Dust must be kept out of a telescopic camera column where its last stage slides out of the middle one, over 400 mm of stroke at 175 mm/s, in a dry studio. The sliding tube is a hexagon with three faces 86 from the axis and three at 71.6, its corners rounded to 6; it passes through a flat collar whose opening is 1.5 larger all round, and the seal rests on top of that collar, inside carriers that stand 101 from the axis on the first three sides and tube walls at 88.8 on the others. 80 are needed a year.

A rubber lip would need a mould for 80 pieces a year and would drag on the tube. Felt wipes dry, needs no tool and can be laser-cut from sheet to any outline.

The inner edge is cut 1 smaller than the tube's outline all round, with 5 mm corners, so that the felt is squeezed. A face of the extruded tube can lie about 0.5 inside its nominal place, and there felt cut to the tube's own outline would leave a gap of 0.5 for dust; this opening still presses by 0.5 on such a face. The felt reaches 2.5 over the collar's opening.

The ring is 12 wide. Of this, 9.5 lies on the collar for bonding, which is enough to hold it against the tube's drag in both directions. Its outer edge lies at 97 on the carrier sides and 82.6 on the others, so it clears the carriers by 4 and the walls by about 6. The sheet is 3 thick.

The part in CadQuery (millimetres):

```python
"""Middle wiper."""

from math import cos, radians, sin
import cadquery as cq

APOTHEM, NARROW = (146, 116, 86), (92, 78, 66)  # the three narrow faces: distance from the axis, width
WIDE = [a / 2 + w / 2 * sin(radians(60)) for a, w in zip(APOTHEM, NARROW)]  # the three wide faces: distance from the axis
WIPER_T = 3

THIRDS = [radians(a) for a in (0, 120, 240)]


def outline(points, radius):
    """A polygon with rounded corners."""
    return cq.Sketch().polygon([*points, points[0]]).vertices().fillet(radius).reset()


def hexagon(stage, narrow=0, wide=0, radius=4):
    """A stage's outline, its narrow and its wide faces moved outward."""
    a = APOTHEM[stage] + narrow
    half = (WIDE[stage] + wide - a / 2) / sin(radians(60))
    return outline([(x * cos(t) + a * sin(t), x * sin(t) - a * cos(t)) for t in THIRDS for x in (-half, half)], radius)


stage = 1

felt = cq.Workplane("XY").placeSketch(hexagon(stage + 1, -1, -1, 5)).extrude(WIPER_T)  # smaller than the tube, so that the felt presses on it all round

result = cq.Workplane("XY").placeSketch(hexagon(stage + 1, 11, 11, 12)).extrude(WIPER_T).cut(felt)
```
